- Turning shaft of a live centre; holds changeable tips. 3,000 a year.
- Datum: housing mouth, plus rearward.
- Tip stems: taper 1:5, 12.8 mm at −35.3 mm, ending at −16.3 mm. A 6.3 mm drift, pushed in crosswise, must drive them 1 mm forward.
- Splash ring: bore 29.92 mm, −10 to −6 mm, needs a stop behind.
- Cap bore 32 mm, removed over the front. Seal lip: 30 mm, 0 to 4 mm.
- Roller bearing: bore 25 mm, 6 to 18 mm. Nut: M25 × 1, 18 to 25 mm. Thrust washer: bore 20 mm, from 25 mm.
- Housing bore: 21 mm at 39 mm, 18.2 mm from 44 mm.
- Needles run directly on 12 mm, 60 to 72 mm.
- Loads: 2,000 N across at −48 mm, 5 kN rearward; bearings react at 15 and 66 mm (2.47 kN at the latter).
- 4,000 rpm; tip run-out 0.01 mm; no coolant through to the bearings.

Needles and a seal lip run on this shaft, so it is 100Cr6, turned, hardened to about 60 HRC and ground.

Diameters step down from the 30 mm nose to 25, 20, 17.4 and 12 mm, so every bearing goes on from the rear. At the 20 mm step the moment is 2.47 kN × 42 mm = 104 N·m, or 132 MPa, eased by a 1 mm radius.

The shoulder at 6 mm passes thrust through the roller bearing's inner ring and the nut to the thrust washer. A 31 mm collar stops the splash ring; its rear is a ramp that leads the seal back over when the cap comes off.

The socket is 12.14 mm at the mouth and blind, which keeps coolant from the bearings. A 7 mm cross hole at −14.7 mm overlaps the stem's end by 1.9 mm, so the 6.3 mm drift gives 1.2 mm of stroke.

A centre hole in the tail serves grinding. The socket is ground last, with the shaft in its own bearings, to reach 0.01 mm.

CAD program (OpenSCAD, mm):

```openscad
// Spindle.

$fn = 96;

eps = 0.01;
EDGE = 0.3;
LEAD_IN = 0.7;
CORNER_R = 0.5;
SHOULDER_R = 1;
RELIEF_W = 2;  // run-out for threads and grinding wheels
RELIEF_UNDER = 1.5;
POINT_ANGLE = 60;  // for DIN 332 centre holes
CENTRE_D = 3;  // centre holes for grinding
CENTRE_PILOT_D = 1.6;
CENTRE_DEPTH = 3;
BEARING_BORE = 25;
BEARING_W = 12;
THRUST_BORE = 20;
THRUST_H = 14;
NEEDLE_BORE = 12;
NEEDLE_D = 18;
NEEDLE_W = 12;
SEAL_BORE = 30;
BEARING_Z = 6;
NUT_THREAD = BEARING_BORE;
NUT_W = 7;
NUT_Z = BEARING_Z + BEARING_W;
THRUST_Z = NUT_Z + NUT_W;
FLOOR_Z = THRUST_Z + THRUST_H;
NEEDLE_Z = 60;  // just inside the quill, so that the spindle's tail is short and stiff
FUNNEL_TO = 44;
SHANK_BORE = NEEDLE_D + 0.2;
NEEDLE_SEAT_TO = NEEDLE_Z + NEEDLE_W + 0.5;
STEM_D = 12.8;
STEM_TAPER = 1 / 5;
TIP_GAP = 3.3;  // from a seated stem's large end to the nose
NOSE_D = 30;
NOSE_FRONT_D = 17;
NOSE_Z = -32;
NOSE_CONE_TO = -20.2;
NOSE_TO = -6;
COLLAR_D = 31;  // the collar stops the splash ring
COLLAR_W = 1;
SOCKET_D = STEM_D - TIP_GAP * STEM_TAPER;
SOCKET_ANGLE = 2 * atan(STEM_TAPER / 2);
SOCKET_EDGE = 0.5;
SOCKET_DRILL_D = 8.5;
SOCKET_DEPTH = 21;  // blind
CROSS_D = 7;
CROSS_SINK_D = 8.5;
CROSS_Z = -14.7;
JOURNAL_D = BEARING_BORE + 0.01;  // k5
JOURNAL_TO = NUT_Z - 1;
UNDERCUT_D = BEARING_BORE - 0.5;  // grinding undercut
NUT_THREAD_FROM = JOURNAL_TO + RELIEF_W;
NUT_THREAD_TO = THRUST_Z - SHOULDER_R;
THRUST_SEAT_D = THRUST_BORE + 0.01;  // k5
TAIL_D = SHANK_BORE - 0.8;
RACE_FROM = NEEDLE_Z - 1.5;  // the needles run on the tail
TAIL_END = NEEDLE_SEAT_TO;

neck = NUT_THREAD - RELIEF_UNDER;
collar_to = NOSE_TO + COLLAR_W;
nose_slope = atan2((NOSE_D - NOSE_FRONT_D) / 2, NOSE_CONE_TO - NOSE_Z);

function cone_l(large, small = 0, angle = POINT_ANGLE) = (large - small) / 2 / tan(angle / 2);

// Fillet at the root of a shoulder that faces +z, from the shoulder to the smaller diameter d.
function root(d, z, r, steps = 12) =
    [for (i = [0 : steps]) let (a = 270 - 90 * i / steps)
        [d / 2 + r + r * cos(a), z + r + r * sin(a)]];

// Chamfer at the upper rim of diameter d.
function bevel(d, z, c) = [[d / 2, z - c], [d / 2 - c, z]];

// Hole from the face at z = 0 toward +z, with its drill point; edge chamfers the mouth.
module drilled(d, depth, sink_d, sink_angle = POINT_ANGLE, edge = 0) {
    a = sink_angle / 2;
    rotate_extrude()
        polygon(concat(
            [[0, -eps], [sink_d / 2 + edge, -eps], [sink_d / 2 + edge, 0]],
            edge > 0 ? [[sink_d / 2 - edge * sin(a), edge * cos(a)]] : [],
            [[d / 2, cone_l(sink_d, d, sink_angle)],
             [d / 2, depth],
             [0, depth + cone_l(d, 0, 118)]]
        ));
}

// nose, collar, seal land, bearing journal with its undercut, nut thread, thrust washer seat, tail and needle race
module body() {
    rotate_extrude()
        polygon(concat(
            [[0, NOSE_Z],
             [NOSE_FRONT_D / 2 - EDGE, NOSE_Z],
             [NOSE_FRONT_D / 2 + EDGE * sin(nose_slope), NOSE_Z + EDGE * cos(nose_slope)],
             [NOSE_D / 2, NOSE_CONE_TO],
             [NOSE_D / 2, NOSE_TO],
             [COLLAR_D / 2, NOSE_TO],
             [COLLAR_D / 2, collar_to],
             [SEAL_BORE / 2, collar_to + cone_l(COLLAR_D, SEAL_BORE, 30)]],
            bevel(SEAL_BORE, BEARING_Z, EDGE),
            root(UNDERCUT_D, BEARING_Z, CORNER_R),
            [[UNDERCUT_D / 2, BEARING_Z + RELIEF_W / 2],
             [JOURNAL_D / 2, BEARING_Z + RELIEF_W],
             [JOURNAL_D / 2, JOURNAL_TO - EDGE],
             [(JOURNAL_D - EDGE) / 2, JOURNAL_TO]],
            root(neck, JOURNAL_TO, CORNER_R),
            [[neck / 2, JOURNAL_TO + RELIEF_W / 2],
             [NUT_THREAD / 2, NUT_THREAD_FROM]],
            bevel(NUT_THREAD, NUT_THREAD_TO, LEAD_IN),
            root(THRUST_SEAT_D, NUT_THREAD_TO, SHOULDER_R),
            [[THRUST_SEAT_D / 2, FLOOR_Z],
             [TAIL_D / 2, FUNNEL_TO]],
            bevel(TAIL_D, RACE_FROM, EDGE),
            root(NEEDLE_BORE, RACE_FROM, SHOULDER_R),
            bevel(NEEDLE_BORE, TAIL_END, LEAD_IN),
            [[0, TAIL_END]]
        ));
}

// for the drift
module cross_hole() {
    translate([0, 0, CROSS_Z]) {
        rotate([0, 90, 0])
            cylinder(d = CROSS_D, h = NOSE_D + 2 * eps, center = true);
        for (side = [1, -1])
            rotate([0, side * 90, 0])
                translate([0, 0, NOSE_D / 2 - cone_l(CROSS_SINK_D, 0, 90)])
                    cylinder(d1 = 0, d2 = CROSS_SINK_D + 2 * eps,
                             h = cone_l(CROSS_SINK_D, 0, 90) + eps);
    }
}

difference() {
    body();
    translate([0, 0, NOSE_Z])
        drilled(SOCKET_DRILL_D, SOCKET_DEPTH, SOCKET_D, SOCKET_ANGLE, SOCKET_EDGE);
    translate([0, 0, TAIL_END])
        mirror([0, 0, 1])
            drilled(CENTRE_PILOT_D, CENTRE_DEPTH, CENTRE_D);
    cross_hole();
}
```
